We need one upper half for the first segment of a robot ring finger. It carries the finger's middle joint.

Measure from that joint's axis. The half below is glued to this piece on a flat face 14.5 mm down: an oval 17.0 × 16.6 mm, with a flat 0.7 mm deep on its palm side that runs on into this piece, and with two 2 mm pins 5.1 mm each side of centre, standing 3 mm proud. Two 0.8 mm lines come through it, the closing one 3.1 mm to the palm side and the opening one 4.3 mm to the back.

Above, the next segment has a tongue 7.8 mm thick, bored 3.2 mm for an M3 screw. Its end is 4.2 mm below the axis, square at the back and mitred at 45° on the palm side. A 3 mm groove in it holds a drum of 3.4 mm radius for the lines. The segment's body is 15 mm deep. It folds 90° toward the palm and must stop there.

The closing line pulls up to 49 N in a grip and 91 N at stall, and turns a right angle when the joint is folded.

A fork takes the tongue in a slot 8.4 mm wide, 0.3 mm clear on each side. The slot's floor lies 4.5 mm below the axis and catches the tongue's square back when the finger is straight. On the palm side it slopes at 45°, so it and the tongue's mitre close together at 90°.

The folded segment needs about 7.5 mm of room below the axis. The fork's palm side is therefore cut flat, 6.4 mm before the axis, for 7.8 mm down, and then blends out to the full oval. A shallow flat crosses the joint face on the palm side.

An M3 screw forms its thread in both cheeks. The thinner one is 3.05 mm inside its spot face, so at stall it bears 45.5 / (3 × 3.05) = 5.0 MPa. The closing hole ends in a 2.4 mm radius, which spreads the stalled line's pressure to 47 MPa. That is close to PETG's yield, at about 50 MPa; in a grip it is 26 MPa.

I print it in PETG on the joint face, cheeks up, and drill the pivot and pin holes.

The part in FreeCAD (millimetres):

```python
"""Ring first fork. z runs up the finger from its knuckle, so the middle joint's axis lies at z = 37 and the joint face at z = 22.5; the palm side is toward -y."""

import FreeCAD as App
import Part
from FreeCAD import Vector
from math import atan2, cos, radians, sin, sqrt, tan

GAP = 0.3  # clearance of printed faces
GLUE = 0.1  # bond line round dowels
LEAD_IN = 0.3  # chamfer at the mouths of bores
FAR = 30  # reach of a cut that runs out of the piece
LINE_D = 0.8  # tendon: smooth coated polyethylene braid, 90 kg fishing line, which stretches 0.3 % at the rated pull
FLARE_R, FLARE_L = 3 * LINE_D, 3.4  # radius and length of a bell mouth, wherever a line turns as it leaves a hole
FORK_PILOT = 2.5
PASSAGE = 1.8  # room round the drum in a tongue
LINE_HOLE_D = 2
LINE_SHIFT = 0.6  # the opening hole lies so far outside a drum's radius, the closing hole so far inside, under a thick lip
THROAT, KNUCKLE_THROAT = 2.3, 3.2  # a bell mouth begins so far behind a groove's end, and behind a knuckle fork's floor
CHEEK_BLEND = 6  # between the flat on a fork's palm side and its ramp
DOWEL_D, DOWEL_L = 2, 6  # two in each glued seam
SEAM_BEVEL = 0.3  # on each glue face, which lies on the printer's bed
DOWEL_SPREAD = 0.3  # of the width, each side
SPOT_D = 6.6
SPOT_DEPTH = 0.7
PAD_L, PAD_DEPTH = 13, 0.7  # flat on the palm side of a first segment
MITRE = 45  # of a fork's floor; the tongue's mitre makes up the rest of the bend, and the two meet as the stop

# Ring finger: z, width and depth of its skin, then its knuckle and its middle joint
SKIN = [(-8, 16, 15.6), (0, 16.6, 16), (10, 17.1, 16.6), (22.5, 17, 16.6), (37, 15.9, 15.4), (50, 14.7, 14.4), (61, 14.4, 14), (76, 13.6, 13.2)]
KNUCKLE_HUB, KNUCKLE_DRUM = 5.4, 4.2
AT, CHEEK, HUB, DRUM, TONGUE = 37, 6.4, 4.2, 3.4, 7.8
SEAM = 22.5
GROOVE = 3


def girth(z):
    """Width and depth of the digit at z."""
    a, b = next((a, b) for a, b in zip(SKIN, SKIN[1:]) if z <= b[0])
    t = (z - a[0]) / (b[0] - a[0])
    return a[1] + t * (b[1] - a[1]), a[2] + t * (b[2] - a[2])


def throat():
    """How far below the pivot the closing line's bell mouth begins."""
    return max(HUB + GAP, DRUM + PASSAGE) - GAP + THROAT


def line_spot(side, z):
    """The middle of a line's hole at z: it runs straight from each hinge to the next."""
    start, end = KNUCKLE_HUB + GAP + KNUCKLE_THROAT, AT - throat()
    depth = KNUCKLE_DRUM + side * LINE_SHIFT
    return Vector(0, side * (depth + (DRUM - KNUCKLE_DRUM) * (z - start) / (end - start)), z)


def side_prism(points, reach):
    """A prism along x, so far each way, from the (y, z) corners of its profile."""
    corners = [Vector(-reach, y, z) for y, z in points]
    return Part.Face(Part.makePolygon(corners + corners[:1])).extrude(Vector(2 * reach, 0, 0))


def bell_mouth(d, width):
    """The flared end of a line's hole, along z from its throat at the origin; in a hinge it is only as wide as the groove."""
    r = d / 2
    rim = Vector(r + FLARE_R, 0, FLARE_R)
    middle = Vector(r + FLARE_R - FLARE_R * sqrt(0.5), 0, FLARE_R * sqrt(0.5))
    flare = Part.Arc(Vector(r, 0, 0), middle, rim).toShape()
    rest = Part.makePolygon([rim, Vector(rim.x, 0, FLARE_L), Vector(0, 0, FLARE_L), Vector(0, 0, 0), Vector(r, 0, 0)])
    bell = Part.Face(Part.Wire([flare] + rest.Edges)).revolve(Vector(0, 0, 0), Vector(0, 0, 1), 360)
    return bell.common(Part.makeBox(width, FAR, FAR, Vector(-width / 2, -FAR / 2, -FAR / 2)))


def skin():
    """The outside of the digit from its knuckle to the cap."""
    sections = [Part.Wire([Part.Ellipse(Vector(0, 0, z), width / 2, depth / 2).toShape()]) for z, width, depth in SKIN]
    return Part.makeLoft(sections, True, False, False, 8)


def fork_cuts():
    """Rounds the cheeks, opens the slot, and bores and spot-faces for the screw."""
    r, floor = CHEEK, HUB + GAP
    width, depth = girth(AT)
    flat = depth / 2 + 1.5

    def point(y, z):
        return Vector(-FAR, y, z)

    ramp = atan2(4, 8)
    blend_y, blend_z = -r - CHEEK_BLEND, AT - flat + CHEEK_BLEND * tan(ramp / 2)
    blend_start = point(-r, blend_z)
    blend_middle = point(blend_y + CHEEK_BLEND * cos(ramp / 2), blend_z - CHEEK_BLEND * sin(ramp / 2))
    blend_end = point(blend_y + CHEEK_BLEND * cos(ramp), blend_z - CHEEK_BLEND * sin(ramp))
    top, front = point(0, AT + r), point(-r, AT)
    outline = [
        Part.Arc(top, point(-r * sqrt(0.5), AT + r * sqrt(0.5)), front).toShape(),
        Part.LineSegment(front, blend_start).toShape(),
        Part.Arc(blend_start, blend_middle, blend_end).toShape(),
    ]
    outline += Part.makePolygon([
        blend_end,
        point(-r - 4, AT - flat - 8),
        point(-FAR, AT - flat - 8),
        point(-FAR, AT + FAR),
        point(FAR, AT + FAR),
        point(FAR, AT + r),
        top,
    ]).Edges
    cheeks = Part.Face(Part.Wire(outline)).extrude(Vector(2 * FAR, 0, 0))

    rise = floor + 8 * tan(radians(MITRE))
    mouth, tip = TONGUE / 2 + GAP, AT + r
    slot = side_prism([(FAR, AT + FAR), (FAR, AT - floor), (-HUB, AT - floor), (-HUB - 8, AT - rise), (-FAR, AT - rise), (-FAR, AT + FAR)], mouth)
    # lead-in for the tongue
    corners = [(-mouth - 1.5, tip + 1), (mouth + 1.5, tip + 1), (mouth - 0.5, tip - 1), (0.5 - mouth, tip - 1)]
    corners = [Vector(x, -FAR / 2, z) for x, z in corners]
    lead_in = Part.Face(Part.makePolygon(corners + corners[:1])).extrude(Vector(0, FAR, 0))

    pilot = Part.makeCylinder(FORK_PILOT / 2, 2 * FAR, Vector(-FAR, 0, AT), Vector(1, 0, 0))
    screw_seat = Part.makeCylinder(SPOT_D / 2, FAR, Vector(SPOT_DEPTH - width / 2, 0, AT), Vector(-1, 0, 0))
    # the cylinder's seam edge goes to the side, where the spot face runs out of the skin
    screw_seat = screw_seat.rotated(Vector(0, 0, AT), Vector(1, 0, 0), 90)
    return [cheeks, slot, lead_in, pilot, screw_seat]


def dowel_holes():
    holes = []
    for side in (-1, 1):
        x = side * round(DOWEL_SPREAD * girth(SEAM)[0], 1)
        length = DOWEL_L + 2 * GLUE
        hole = Part.makeCylinder(DOWEL_D / 2 + GLUE, length, Vector(x, 0, SEAM - length / 2))
        mouth = Part.makeCone(DOWEL_D / 2 + GLUE + LEAD_IN, DOWEL_D / 2, LEAD_IN + GLUE, Vector(x, 0, SEAM))
        holes.append(hole.fuse(mouth))
    return holes


def half_segment():
    """One printed half of a segment, from a glued seam to a fork."""
    half = skin().common(Part.makeBox(FAR, FAR, AT - SEAM + CHEEK + 2, Vector(-FAR / 2, -FAR / 2, SEAM)))
    glue_face = min(half.Faces, key=lambda f: f.CenterOfMass.z)
    half = half.makeChamfer(SEAM_BEVEL, glue_face.Edges)
    cuts = fork_cuts()
    for side, mouth in ((-1, throat()), (1, DRUM + 0.2)):  # the opening line runs straight from drum to drum
        start, end = line_spot(side, AT - mouth), line_spot(side, SEAM - 1)
        cuts.append(Part.makeCylinder(LINE_HOLE_D / 2, (end - start).Length, start, end - start))
        if side < 0:
            bell = bell_mouth(LINE_HOLE_D, GROOVE)
            place = App.Placement(start, App.Rotation(Vector(0, 0, 1), start - end))
            cuts.append(bell.transformed(place.toMatrix()))
    cuts += dowel_holes()
    pad, middle = PAD_DEPTH - girth(SEAM)[1] / 2, SEAM + 1 - PAD_L / 6
    cuts.append(side_prism([
        (pad, middle - PAD_L / 2),
        (pad, middle + PAD_L / 2),
        (pad - 2, middle + PAD_L / 2 + 2),
        (pad - 2, middle - PAD_L / 2 - 2),
    ], FAR))
    for cut in cuts:
        half = half.cut(cut)
    return half


result = half_segment()
Part.show(result)
```
